At a robot's elbow this piece joins lower arm, forearm and drive link. Datum: elbow axis and mid-plane; x left, y back, z up, in mm.

- Lower arm: two prongs 272 apart. Taper roller bearings 60 × 110 × 23.75, outer rings' backs at x = ±94.25.
- Forearm: axis at z = 250, turning in a bearing 200 × 250 × 24 at y = -105 to -129, and on a reducer with a 205 body and a 250 flange at y = 92 to 110, twelve M8 on 230.
- A gear cover closes the back at y = 110. It carries J4, the forearm's motor: a flange 174 square and 20 thick, then eight-sided, 174 across flats with one flat below; axis at x = 0, z = 140, from y = 243 to 680.
- Link: 52 wide, 40 mm pin at x = 85, y = 650; 13 kN. Its shank, 68 deep, swings below the tail to within 20° of the line from pin to elbow.
- Up to 8.5 kN m about the elbow, through the link.
- Cables rise between the prongs and go on to the rear.
- It rides on the end of the arm, so every kilogram counts. It runs up to 40 K warmer than when assembled.
- 1,500 a year.

Weight decides the material: A356 aluminium aged to T6, where iron would weigh 2.7 times as much. Barrel, beams and cable openings make it a sand casting.

The barrel carries the forearm. Two side beams with 18 mm walls run back from it, at first 260 over their outsides and 216 deep. The right one ends in a cross wall, and the left one runs on to the link. Just behind the elbow, 13 kN × 0.575 m = 7.5 kN m on two such walls gives about 27 MPa, or 53 if the left one took it all. The tail ends in a fork with a 58 mm gap and 16 mm cheeks. The inner cheek runs on to the floor and a sloping roof ties both together, so they share the link's pull. Gussets lead the beams into the barrel.

The 250 mm bearing sits 0.09 tight, and about 35 K of warming frees it. A recess and sixteen M6 threads therefore take a ring that clamps it by its face. The front and the floor are open for the cables.

CAD program (CadQuery, mm):

```python
"""Elbow housing."""

import math
import cadquery as cq

X, Y, Z = cq.Vector(1, 0, 0), cq.Vector(0, 1, 0), cq.Vector(0, 0, 1)  # the robot faces -y; +x is its left
FOREARM_RISE = 250  # elbow axis to forearm axis
CRANK_LENGTH = 650  # elbow axis to link pin
STOCK = 3  # machining allowance on castings
LEAD_IN = 1  # chamfer of seats and spigots
SHRINK = 0.09
TIGHT = 0.06
NIP = 0.1  # a bearing ring stands proud of its seat by this, so that its retainer clamps it
DRILL_POINT = 140
PITCH = {6: 1, 8: 1.25, 10: 1.5}
SHEET = 3  # covers and brackets
GREASE_PLUG = (8, 1)  # diameter, pitch
REDUCER_LENGTH, REDUCER_BODY, REDUCER_FLANGE, REDUCER_SEAT, REDUCER_RIM = 100, 205, 250, 82, 18
CASE_CIRCLE, CASE_BOLT, CASE_COUNT = 230, 8, 12
GEAR_MODULE, PINION_TEETH, WHEEL_TEETH = 2.5, 26, 62  # spur gears, 20 degrees
ELBOW_BEARING = (110, 23.75)  # outside, width; 30212
HUB_BEARING = (250, 24)  # outside, width
RETAINER = (288, 16)  # outside, width; clamps a hub bearing's outer ring
RETAINER_CIRCLE = 268
RETAINER_COUNT = 16
BORE_CAP = (100, 10)  # diameter, width; shuts the inner side of each elbow bearing's grease room
COVER_PIN = 6
COVER_DIAMOND_SUNK = 12
ARM_CLAMP_SPAN = 40  # bought cable clamp, 20 long

SPOT_FACE = 2
LINK_X = 85
FORK_GAP = 58
FORK_WIDTH = 90
LINK_PIN_SEAT = 40
LINK_PIN_HEAD = 52
HOUSING_HALF, BEAM_WALL, HOUSING_BOTTOM, TAIL_WALL_Y, TAIL_RADIUS = 130, 18, -80, 535, 54
BEAM_TOP, GUSSET_Y, GUSSET_ROWS = 136, (60, 99), [(110, 35), (HOUSING_HALF, 60)]  # x, radius of the run-out, which passes under the gear cover
BARREL_RADIUS, BARREL_FRONT, BARREL_BACK, FRONT_RING, BACK_RING = 133, -145, 110, 160, 150
GEAR_COVER_CIRCLE = 276
GEAR_COVER_ANGLES = (-40, 0, 45, 90, 135, 180, 220)
DOWEL_ANGLES = (20, 160)  # they hold the J4 gears' centre distance
J4_MOTOR_Z = FOREARM_RISE - GEAR_MODULE * (PINION_TEETH + WHEEL_TEETH) / 2
ROLL_BEARING_Y = -105
TOP_PAD_Z, TOP_SCREWS = 408, [(side * 62, y) for side in (-1, 1) for y in (-95, 60)]
TAIL_CLAMP = (10, 240, 16)  # hangs under a rib; its screws are driven through the floor
FLOOR_END, CABLE_WINDOW = 304, (-70, 32, -20, 173)
SLOT_SLOPE, SLOT_ROOF, SLOT_ROOF_END = 20, 15, 596  # a roof joins the fork's cheeks; it follows the link at the tightest fold
PLUG_PLATE_SCREWS = [(-70, y, HOUSING_BOTTOM) for y in (444, 495)]
ELBOW_BOSS_RADIUS, ELBOW_CAP_X, ELBOW_CONE_X = 72, 73, 118


def facing(at, way):
    """The plane through a point whose normal is way."""
    return cq.Plane(cq.Vector(at), Y if abs(way.x) > 0.99 else X, way)


def polar(radius, angle):
    return radius * math.cos(math.radians(angle)), radius * math.sin(math.radians(angle))


def ring(at, way, circle, number, start=0):
    return [facing(at, way).toWorldCoords(polar(circle / 2, start + 360 * k / number)) for k in range(number)]


def outline(workplane, points):
    """A closed wire through (u, v) or (u, v, corner radius)."""
    corners = []
    for before, (u, v, *radius), after in zip([points[-1], *points], points, [*points[1:], points[0]]):
        if not radius:
            corners.append([(u, v)])
            continue
        corner = cq.Vector(u, v)
        a = (cq.Vector(*before[:2]) - corner).normalized()
        b = (cq.Vector(*after[:2]) - corner).normalized()
        half = a.getAngle(b) / 2
        reach = radius[0] / math.tan(half)
        middle = corner + (a + b).normalized() * (radius[0] / math.sin(half) - radius[0])
        corners.append([(p.x, p.y) for p in (corner + a * reach, middle, corner + b * reach)])
    wire = workplane.moveTo(*corners[-1][-1])
    for start, *arc in corners:
        wire = wire.lineTo(*start)
        if arc:
            wire = wire.threePointArc(*arc)
    return wire.close()


def oblong(u0, u1, v0, v1, radius=0):
    return [(u, v, radius) if radius else (u, v) for u, v in ((u0, v0), (u1, v0), (u1, v1), (u0, v1))]


def centred(width, height, radius=0, at=(0, 0)):
    return oblong(at[0] - width / 2, at[0] + width / 2, at[1] - height / 2, at[1] + height / 2, radius)


def slab(axis, start, end, points, edge=0):
    """An outline, drawn in (y, z), (x, z) or (x, y), extruded along "x", "y" or "z"; edge rounds its two rims."""
    low, high = sorted((start, end))
    plane, offset = {"x": ("YZ", low), "y": ("XZ", -high), "z": ("XY", low)}[axis]
    body = outline(cq.Workplane(plane).workplane(offset=offset), points).extrude(high - low)
    return body.faces("|" + axis.upper()).edges().fillet(edge) if edge else body


def turned(profile, at=(0, 0, 0), way=Z):
    """An outline in (radius, length) revolved about an axis."""
    body = outline(cq.Workplane("XZ"), profile).revolve(360, (0, 0, 0), (0, 1, 0))
    return cq.Workplane(obj=body.val().moved(facing(at, way).location))


def drum(at, way, radius, start, end, edge=0):
    """A cylinder from start to end along way, measured from at; edge rounds its far rim."""
    return turned([(0, start), (radius, start), (radius, end, edge) if edge else (radius, end), (0, end)], at, way)


def blend(body, shape, radius, cut=False):
    """Joins a shape to the body, or takes it away, with a fillet along the seam."""
    old = cq.Compound.makeCompound(body.edges().vals() + shape.edges().vals())
    joined = body.cut(shape) if cut else body.union(shape)
    seam = joined.edges().filter(lambda e: cq.Vertex.makeVertex(*e.positionAt(0.4).toTuple()).distance(old) > 0.001)
    return seam.fillet(radius)


def tools(profile, way, at):
    return [turned(profile, p, way).val() for p in at]


def point(radius):
    return radius / math.tan(math.radians(DRILL_POINT / 2))


def drill(way, at, d, depth):
    r = d / 2
    return tools([(0, 0), (r, 0), (r, -depth), (0, -depth - point(r))], way, at)


def tap(way, at, d, depth, pitch=None):
    pitch = pitch or PITCH[d]
    r, core, deep = d / 2, d / 2 - pitch / 2, depth + 2 * pitch
    return tools([(0, 0), (r, 0), (r, -depth), (core, -depth), (core, -deep), (0, -deep - point(core))], way, at)


def seat(way, floors, d, height, lead=False):
    """A bore, counterbore or spot face, from its floor up."""
    r = d / 2
    rim = [(r, height - LEAD_IN), (r + LEAD_IN, height)] if lead else [(r, height)]
    return tools([(0, 0), (r, 0), *rim, (0, height)], way, floors)


def hub_bearing_seat(face, way):
    """The R7 seat of a hub bearing under the recess for its retainer, which ends flush with the face."""
    outside, width = HUB_BEARING
    recess = RETAINER[1] + NIP
    return [*seat(way, [face - way * recess], RETAINER[0], recess, lead=True),
            *seat(way, [face - way * (RETAINER[1] + width)], outside - SHRINK, width - NIP, lead=True),
            *tap(way, ring(face - way * recess, way, RETAINER_CIRCLE, RETAINER_COUNT), 6, 14)]


CAP_CORE = BORE_CAP[0] / 2 - STOCK
LINK_OUT, LINK_IN = LINK_X + FORK_WIDTH / 2, LINK_X - FORK_WIDTH / 2
ROLL_AXIS = cq.Vector(0, 0, FOREARM_RISE)
GEAR_COVER_SCREWS, GEAR_COVER_DOWELS = ([ROLL_AXIS + cq.Vector(x, BARREL_BACK, z) for x, z in (polar(GEAR_COVER_CIRCLE / 2, angle) for angle in angles)] for angles in (GEAR_COVER_ANGLES, DOWEL_ANGLES))
CASE_SCREWS = ring((0, BARREL_BACK - REDUCER_LENGTH + REDUCER_SEAT, FOREARM_RISE), Y, CASE_CIRCLE, CASE_COUNT, 180 / CASE_COUNT)
GUARD_SCREWS = [(x, TAIL_WALL_Y, z) for x in (-45, 10) for z in (-50, 10)]
CLIP_PADS, CLIP_HOLES, TAIL_BOSS = [(-134, 262), (134, 262), (-124, 380)], (14, 66), (-108, 496, 17)
TAIL_PAD = (HOUSING_HALF - 7, 493, HOUSING_BOTTOM)
SIDE_PAD_X, SIDE_BOSS_X, SIDE_PAD_HOLES = 137, 141, [(y, FOREARM_RISE + z) for y in (-74, 56) for z in (-66, 66)]
J4_OUTLET = (SIDE_PAD_X, -9, FOREARM_RISE)
ELBOW_SEAT_X, ELBOW_BOSS_X = ELBOW_CONE_X - ELBOW_BEARING[1], HOUSING_HALF + 2
ELBOW_NIPPLES = [(side * (ELBOW_SEAT_X + ELBOW_CAP_X + BORE_CAP[1]) / 2, 0, -ELBOW_BOSS_RADIUS) for side in (-1, 1)]  # between cap and bearing


def housing_cuts():
    """The holes, seats and faces that are machined into the casting."""
    cuts = [
        *seat(-Y, [ROLL_AXIS + Y * BARREL_FRONT], 2 * FRONT_RING + 4, STOCK),  # front face
        *hub_bearing_seat(ROLL_AXIS + Y * BARREL_FRONT, -Y),
        *seat(Y, [ROLL_AXIS + Y * BARREL_BACK], 2 * BACK_RING + 2, STOCK),  # gear cover face
        *seat(Y, [(0, BARREL_BACK, J4_MOTOR_Z)], 116, STOCK),  # pinion lobe face
        *seat(Y, [ROLL_AXIS + Y * (BARREL_BACK - REDUCER_RIM)], REDUCER_FLANGE + 1, REDUCER_RIM, lead=True),  # reducer seat
        *seat(Y, [ROLL_AXIS + Y * 59], REDUCER_BODY, 33, lead=True),  # reducer pilot
        *tap(-Z, ELBOW_NIPPLES, 6, 25),  # elbow nipples
        *seat(X, [(LINK_OUT - SPOT_FACE, CRANK_LENGTH, 0)], LINK_PIN_HEAD + 4, SPOT_FACE),  # link pin face
        *seat(X, [(LINK_IN - 1, CRANK_LENGTH, 0)], LINK_PIN_SEAT, FORK_WIDTH + 1 - SPOT_FACE, lead=True),  # link pin bore
        *drill(Y, GEAR_COVER_DOWELS, COVER_PIN, COVER_DIAMOND_SUNK),  # gear cover dowels
        *tap(X, [J4_OUTLET], GREASE_PLUG[0], 23, GREASE_PLUG[1]),  # grease outlet
        *tap(Y, CASE_SCREWS, CASE_BOLT, 20),  # reducer screws
        *tap(Y, GEAR_COVER_SCREWS, 8, 18),  # gear cover screws
        *tap(Y, GUARD_SCREWS, 6, 21),  # guard screws
        *tap(Z, [(x, y, TOP_PAD_Z) for x, y in TOP_SCREWS], 8, 16),  # top bracket
        *drill(-Z, ring((*TAIL_CLAMP[:2], HOUSING_BOTTOM), -Z, ARM_CLAMP_SPAN, 2), 14, 18),  # driver holes
        *tap(-Z, ring(TAIL_CLAMP, -Z, ARM_CLAMP_SPAN, 2), 6, 19),  # cable clamp
        *tap(-X, [TAIL_BOSS], 8, 14),  # tail boss
        *tap(-Z, [TAIL_PAD], 6, 14),  # tail pad
        *tap(-Z, [(x, y, z + SHEET) for x, y, z in PLUG_PLATE_SCREWS], 6, 20)]  # plug plate
    for x, y in CLIP_PADS:
        cuts += tap(X * math.copysign(1, x), [(x, y, z) for z in CLIP_HOLES], 8, 28)  # clip threads
    for side in (-1, 1):
        way = X * side
        cuts += seat(way, [(side * ELBOW_SEAT_X, 0, 0)], ELBOW_BEARING[0] - TIGHT, ELBOW_BOSS_X - ELBOW_SEAT_X, lead=True)  # elbow bearing seat
        cuts += seat(way, [(side * ELBOW_CAP_X, 0, 0)], BORE_CAP[0], ELBOW_SEAT_X - ELBOW_CAP_X, lead=True)  # cap seat
        cuts += tap(way, [(side * SIDE_PAD_X, J4_OUTLET[1], z) for y, z in SIDE_PAD_HOLES[:2]], 8, 14)  # middle threads
        cuts += tap(way, [(side * SIDE_BOSS_X, y, z) for y, z in SIDE_PAD_HOLES], 10, 16)  # equipment threads
    return cuts


def housing_tail():
    """The two side beams, which run back to the fork for the link."""
    half, wall, end = HOUSING_HALF, BEAM_WALL, CRANK_LENGTH + TAIL_RADIUS
    floor, cheek = HOUSING_BOTTOM + 1, LINK_X - FORK_GAP / 2
    ridge = floor + (SLOT_ROOF_END - FLOOR_END) * math.tan(math.radians(SLOT_SLOPE))
    tail = slab("x", -half, half, [(-132, BEAM_TOP, 10), (-132, 30, 40), (-80, HOUSING_BOTTOM, 70), (TAIL_WALL_Y + 10, HOUSING_BOTTOM, 40), (end, -TAIL_RADIUS, 50), (end, TAIL_RADIUS, 50),
                                   (TAIL_WALL_Y - 20, TAIL_RADIUS, 60), (260, BEAM_TOP, 60)], 7)
    tail = blend(tail, slab("z", -100, 150, [(-half - 10, 260), (-half, 300), (-94, TAIL_WALL_Y), (LINK_IN, TAIL_WALL_Y), (LINK_IN, 720), (-half - 10, 720)]), 5, cut=True)
    tail = tail.cut(slab("z", -100, 150, [(wall - half, -116, 10), (wall - half, 302, 60), (wall - 98, TAIL_WALL_Y - wall, 10), (LINK_IN + wall, TAIL_WALL_Y - wall), (LINK_IN + wall, 720),
                                          (half - wall, 720), (half - wall, -116, 10)]))
    tail = blend(tail, slab("y", -150, -60, oblong(-78, 78, -120, 48, 25)), 5, cut=True)  # the cables come up through here
    return (
        tail.cut(slab("y", -150, -100, oblong(wall - half, half - wall, -120, 16, 6)))
        .cut(slab("y", 440, 720, [(-38, 47), (38, 47), (100, 109), (-100, 109)]))  # under the J4 motor
        .cut(slab("z", -100, 150, centred(FORK_GAP, 400, 6, (LINK_X, CRANK_LENGTH))))  # fork for the link
        .union(slab("x", LINK_IN, cheek, [(CABLE_WINDOW[3], floor), (TAIL_WALL_Y - 2, floor), (TAIL_WALL_Y - 2, 44), (470, 44, 60), (CABLE_WINDOW[3], floor + 10)]))  # the inner cheek runs on to the floor
        .union(slab("x", cheek - 2, half - 12, [(FLOOR_END - 10, floor), (FLOOR_END, floor), (SLOT_ROOF_END, ridge, 3), (SLOT_ROOF_END, ridge + SLOT_ROOF, 3), (TAIL_WALL_Y - wall, ridge + SLOT_ROOF, 6),
                                                (TAIL_WALL_Y - wall, 14, 10), (FLOOR_END - 10, floor + SLOT_ROOF - 3)]))
    )


def beam_gusset():
    """Leads a beam's top edge into the barrel's back ring."""
    (front, back), foot = GUSSET_Y, BEAM_TOP - 8
    rows = [outline(cq.Workplane("YZ").workplane(offset=x),
                    [(front - 30, foot), (front - 30, BEAM_TOP), (front, BEAM_TOP, 25), (front, BEAM_TOP + r + 5), (back, BEAM_TOP + r + 5), (back, BEAM_TOP, r),
                     (back + r + 5, BEAM_TOP), (back + r + 5, foot)]).val() for x, r in GUSSET_ROWS]
    return cq.Workplane(obj=cq.Solid.makeLoft(rows, True))


def housing_casting():
    front, back, recess = BARREL_FRONT - STOCK, BARREL_BACK + STOCK, RETAINER[0] / 2 - STOCK
    housing = turned([(0, front), (FRONT_RING, front), (FRONT_RING, -118, 8), (BARREL_RADIUS, -92, 20), (BARREL_RADIUS, 66, 14), (BACK_RING, 82, 5), (BACK_RING, back), (0, back)], ROLL_AXIS, Y)
    housing = housing.union(housing_tail())
    housing = housing.union(slab("y", -128, 78, [(-120, 104), (120, 104), (120, 132), (104, 200), (-104, 200), (-120, 132)]))  # saddle under the barrel
    housing = housing.union(drum((0, 0, J4_MOTOR_Z), Y, 56, back, 70, 12))
    housing = housing.union(slab("z", HOUSING_BOTTOM + 1, HOUSING_BOTTOM + 16, oblong(-118, 118, 20, FLOOR_END)).cut(slab("z", -100, 0, oblong(*CABLE_WINDOW, 20))))  # floor
    x, y, z = TAIL_CLAMP
    housing = housing.union(slab("z", z, z + 16, oblong(-118, 118, y - 13, y + 13)))
    x, y, z = PLUG_PLATE_SCREWS[0]
    housing = housing.union(slab("z", z + SHEET, z + SHEET + 16, [(x - 30, y - 11), (x + 12, y - 11, 8), (x + 12, TAIL_WALL_Y - 10), (x - 16, TAIL_WALL_Y - 10)]))
    x, y, z = TAIL_PAD
    housing = housing.union(slab("z", z, z + 22, oblong(x - 10, x + 10, y - 75, y + 28, 6)))
    for x, y in CLIP_PADS:
        housing = housing.union(slab("x", x - math.copysign(14, x), x, oblong(y - 13, y + 13, CLIP_HOLES[0] - 14, CLIP_HOLES[1] + 14, 12)))
    housing = housing.union(drum(TAIL_BOSS, -X, 15, -16, 0, 2))
    for side in (-1, 1):
        housing = housing.union(drum((0, 0, 0), X * side, ELBOW_BOSS_RADIUS, ELBOW_CAP_X - STOCK, ELBOW_BOSS_X))
        housing = blend(housing, slab("x", side * 90, side * SIDE_PAD_X, oblong(-90, 72, FOREARM_RISE - 82, FOREARM_RISE + 82, 14), 4), 6)
        housing = housing.union(slab("x", side * 120, side * (HOUSING_HALF + 3), oblong(-70, 190, 94, 126, 5)))  # name pad
        housing = housing.union(slab("x", side * 120, side * (HOUSING_HALF + 3), oblong(94, 130, -22, 22, 10)))  # pad for the zero mark
        for y, z in SIDE_PAD_HOLES:
            housing = housing.union(drum((0, y, z), X * side, 10, SIDE_PAD_X - 6, SIDE_BOSS_X, 1.5))
    gusset = beam_gusset()
    housing = housing.union(gusset).union(gusset.mirror("YZ"))
    for y in sorted({y for x, y in TOP_SCREWS}):
        housing = blend(housing, slab("z", FOREARM_RISE + 80, TOP_PAD_Z, oblong(-80, 80, y - 15, y + 15, 12)), 6)
    core = REDUCER_BODY / 2 - STOCK
    housing = housing.cut(turned([(0, front), (recess, front), (recess, front + RETAINER[1]), (122, front + RETAINER[1]), (122, ROLL_BEARING_Y - STOCK), (117, ROLL_BEARING_Y - STOCK), (117, 60, 10), (core, 60),
                                  (core, 95), (122, 95), (122, back), (0, back)], ROLL_AXIS, Y))
    housing = housing.cut(drum((0, 0, 0), X, CAP_CORE, -140, 140))
    for side in (-1, 1):
        housing = housing.cut(drum((0, 0, 0), X * side, ELBOW_BEARING[0] / 2 - STOCK, ELBOW_SEAT_X + STOCK, 140))
    return housing.cut(drum((0, CRANK_LENGTH, 0), X, LINK_PIN_SEAT / 2 - STOCK, 0, 140))


housing = housing_casting().val().cut(*housing_cuts())

result = cq.Workplane(obj=housing).clean()
```
